The shaft of a small water jet pushes forward on its ball bearing with about 90 N. Something must keep that bearing in its housing; 60 a year.

Zero is the housing's front face, forward positive. The bearing, 19 mm across, lies flush with it. Its inner ring is 10.2 mm across and turns, as does a clip 11 mm across and 0.7 mm thick in front of it. The housing has three M3 threads on a 14 mm radius, one at the top and the others 120° apart.

A shaft coupling 20 mm across turns at 8,000 rpm and begins at 4 mm. A fixed sleeve with a 38 mm bore surrounds the space. This side of the seals is dry, though damp air gets in.

Only 4 mm separates the housing from the coupling, so a flat disc is the natural answer. It is laser-cut from 3 mm 5052-H32, which leaves 1 mm to the coupling, then tumbled and anodised all over.

The 14 mm hole is the size that matters. It clears the turning clip by 1.5 mm all round, yet laps 2.5 mm over the bearing, whose outer ring takes the push. Each screw carries about 30 N.

The outside is 36 mm, 1 mm a side inside the sleeve. Three 3.4 mm holes match the housing. The heads of M3 cap screws come within 11.25 mm of the axis, so they pass beside the coupling's 10 mm radius.

The model, in CadQuery:

```python
"""Bearing cover."""

import math
import cadquery as cq

COVER_D, COVER_T, COVER_HOLE, COVER_SCREW_R = 36, 3, 14, 14
CLEAR = {2: 2.4, 3: 3.4, 4: 4.5, 5: 5.5, 6: 6.5, 8: 8.5}


def circle_of(radius, count, start=45):
    return [(radius * math.cos(a), radius * math.sin(a)) for a in (math.radians(start + k * 360 / count) for k in range(count))]


COVER_SCREWS = circle_of(COVER_SCREW_R, 3, 90)

cover = (
    cq.Workplane("XY")
    .circle(COVER_D / 2)
    .circle(COVER_HOLE / 2)
    .extrude(COVER_T)
    .cut(cq.Workplane("XY").pushPoints(COVER_SCREWS).circle(CLEAR[3] / 2).extrude(COVER_T))
)

result = cover
```
